When a tail-standing drone lands, a small laser sensor on its belly looks toward the tail and measures height. This seat holds the sensor in the sloping skin. Sizes are in mm: out from the centre line, height above the ground, distance from the chord plane toward the belly.

1. The sensor is 20 wide, 34 long and 30 deep, and weighs 20 g. It is centred 51 out at height 262, to the right as seen from the belly with the nose up, with its long side upright.
2. Its beam must run parallel to the craft's axis. Its two windows are 7.5 across, centred 23 from its base, and must clear the skin.
3. Two M3 x 30 screws, 22 apart along its length, pass through it; their heads seat 25.5 from its base.
4. Its cable leaves the middle of the base, and ends in a plug 10.7 x 4.2 across.
5. The 0.5 skin lies at 26, 31 and 35.5 for heights 245, 262 and 279. It falls across the span too: at height 262, from 32.8 at 34 out to 28.7 at 68 out. Its opening is 21 x 35.
6. The foam behind leaves a pocket 38 wide, which ends 6 past the chord plane.

60 a year.

The skin slopes by about 15 degrees here, so the sensor cannot simply be screwed to it. The seat is a box whose floor is parallel to the chord plane, 22 from it, and that sets the beam parallel to the craft's axis. The sensor's outer face then stands at 52. The lower edge of its windows is at 41, about 15 clear of the skin at the tail end.

The pocket leaves 0.4 on each side of the sensor, with 1.2 walls and a 2 floor. Two bosses behind the floor take M3 brass inserts for the long screws, and a 12 hole between them passes the plug.

A flange 5.4 wide and 1.2 thick follows the skin from inside and is glued to it. With a 20 g sensor the load is slight, so the walls can stay thin.

It is printed in PA12 powder, which needs no tool for a flange that matches a curved skin.

CAD program (CadQuery, mm):

```python
"""Lidar seat. x runs out along the span, z is the height above the ground, and the belly faces -y."""

import math
import cadquery as cq

BELLY = -1
LE_ROOT, LE_SWEEP = 611, 0.061  # leading edge: its height on the centre line, and its fall per mm of span
TE_ROOT, TE_SWEEP = 163, 0.166
NOSE_AHEAD, NOSE_WIDTH, NOSE_POWER = 240, 126, 1.85
CREST_BLEND = 20
HINGE_ROOT, HINGE_SWEEP = 247, 8.7
THICK_ROOT, THICK_TAPER = 27, 0.014  # half thickness
BODY_THICK, BODY_WIDTH, BODY_FULL = 49, 140, 0.55
NOSE_FULL, NOSE_FULL_WIDTH, NOSE_FULL_REACH = 0.25, 120, 0.48  # how much deeper the body's nose is, how wide and how far aft
CAMBER = 0.2
EDGE, LEAN = 1.3, 0.012  # half thickness of a trailing edge, and draft at a leading edge
SKIN = 0.5
BOND = 0.15
WALL_DRAFT = 6
FRAME_LAP = 7
INSERT_D = 4
INSERT_LONG = 5
LIDAR_AT = (51, 262)
LIDAR = (20, 30, 34)
LIDAR_FLOOR = 22
LIDAR_HOLES = 22


def bump(x, width, power=2):
    return math.exp(-abs(x / width) ** power)


def outboard(x):
    """Distance from the centre line, rounded over the crest."""
    return math.hypot(x, CREST_BLEND)


def leading(x):
    return LE_ROOT - LE_SWEEP * outboard(x) + NOSE_AHEAD * bump(x, NOSE_WIDTH, NOSE_POWER)


def trailing(x):
    return TE_ROOT + TE_SWEEP * outboard(x)


def hinge_z(x):
    return HINGE_ROOT + abs(x) * math.tan(math.radians(HINGE_SWEEP))


def foil(q, front, rear, thick, full=1):
    """Half thickness and height on a NACA four-digit section. q runs from 0 at the nose to 1 at the tail; full under 1 moves the crest aft."""
    s = q * q * (full + (1 - full) * q * q)
    shape = 2.969 * math.copysign(math.sqrt(s), q) - 1.26 * s - 3.516 * s**2 + 2.843 * s**3 - 1.036 * s**4
    return thick * shape + EDGE * q * q, front - (front - rear) * q * (LEAN + (1 - LEAN) * q)


def wing(x, q, side):
    """The wing blends into the body, whose nose is fuller. Its camber dies out at the hinge line."""
    front, rear, body = leading(x), trailing(x), bump(x, BODY_WIDTH)
    fade = max(0, 1 - (q * q * (front - rear) / (front - hinge_z(outboard(x)))) ** 2) ** 2
    nose = NOSE_FULL * bump(x, NOSE_FULL_WIDTH) * bump(q, NOSE_FULL_REACH, 3)
    thick = (THICK_ROOT - THICK_TAPER * outboard(x) + BODY_THICK * body) * (1 + side * CAMBER * fade + nose)
    return foil(q, front, rear, thick, 1 - BODY_FULL * body)


def inside(x, q, inset):
    """A point of the belly's section at x that lies inset under the surface."""
    side = BELLY if q else 0
    (h, z), (hq, zq), (hx, zx) = wing(x, q, side), wing(x, q + 1e-5, side), wing(x + 0.01, q, side)
    run = math.hypot(hq - h, zq - z)
    nh, nz = (z - zq) / run, (hq - h) / run
    inset *= math.hypot(1, ((hx - h) * nh + (zx - z) * nz) / 0.01)
    return (h - inset * nh if q else 0), z - inset * nz


def along_chord(x, z, inset):
    low, high = 0, 1
    for _ in range(30):
        q = (low + high) / 2
        low, high = (q, high) if inside(x, q, inset)[1] > z else (low, q)
    return q


def contour(x, inset):
    """Points (y, z) of the belly's side of a section, from the nose to the tail."""
    aft = trailing(x) + (inset if inset < 1 else 14 * inset)
    end = along_chord(x, aft, inset)
    points = (inside(x, end * k / 16, inset) for k in range(17))
    return [(BELLY * h, z) for h, z in points]


def half_section(x, points, past):
    """The belly's side of a section, closed on the chord plane, or past it with draft."""
    (_, front), (y, rear), lean = points[0], points[-1], math.tan(math.radians(WALL_DRAFT))
    corners = [(x, y, rear), (x, past, rear - (abs(y) + past) * lean)]
    if past:
        corners.append((x, past, front + past * lean))
    corners = [cq.Vector(*p) for p in [*corners, (x, 0, front)]]
    skin = cq.Edge.makeSpline([cq.Vector(x, y, z) for y, z in points], parameters=list(range(len(points))))
    return cq.Wire.assembleEdges([skin, *(cq.Edge.makeLine(a, b) for a, b in zip(corners, corners[1:]))])


FAR = 120


def hull(inset, past=0):
    """The belly's half of the solid under the skin, round the lidar. The loft runs on past both ends, where it is less true."""
    places = [14 * k for k in range(-3, 12)]
    loft = cq.Solid.makeLoft([half_section(x, contour(x, inset), past) for x in places])
    room = cq.Workplane("XY", origin=(LIDAR_AT[0], 0, LIDAR_AT[1])).box(46, 2 * FAR, 100)
    return room.intersect(cq.Workplane(obj=loft))


# Seen from the belly: along the span, toward the nose, out of the belly.
axis = cq.Workplane("XZ", origin=(LIDAR_AT[0], 0, LIDAR_AT[1]))
LIDAR_POSTS = [(0, s * LIDAR_HOLES / 2) for s in (-1, 1)]


def square_bar(by, start, end, radius):
    """A rounded prism, larger than the lidar by the given margin all round."""
    return (
        axis.workplane(offset=start)
        .rect(LIDAR[0] + 2 * by, LIDAR[2] + 2 * by)
        .extrude(end - start)
        .edges("|Y")
        .fillet(radius)
    )


def post_bars(d, start, end):
    """Round bars on the lidar's screws, from start to end above its floor."""
    return axis.workplane(offset=LIDAR_FLOOR + start).pushPoints(LIDAR_POSTS).circle(d / 2).extrude(end - start)


under = SKIN + BOND

# the frame's outline, with the lidar's pocket and the screw holes
blank = (
    square_bar(FRAME_LAP, 4, FAR, 6)
    .cut(square_bar(0.4, LIDAR_FLOOR, FAR, 2.4))
    .cut(axis.circle(6).extrude(FAR))  # the plug passes through
    .cut(post_bars(INSERT_D, -12, 0))
)

# under the frame, only the tub and its posts remain
tub = square_bar(1.6, LIDAR_FLOOR - 2, FAR, 3.5).union(post_bars(8, -INSERT_LONG - 1, -1))
cavity = hull(under + 1.2, 1).cut(tub)

result = blank.intersect(hull(under)).cut(cavity)
```
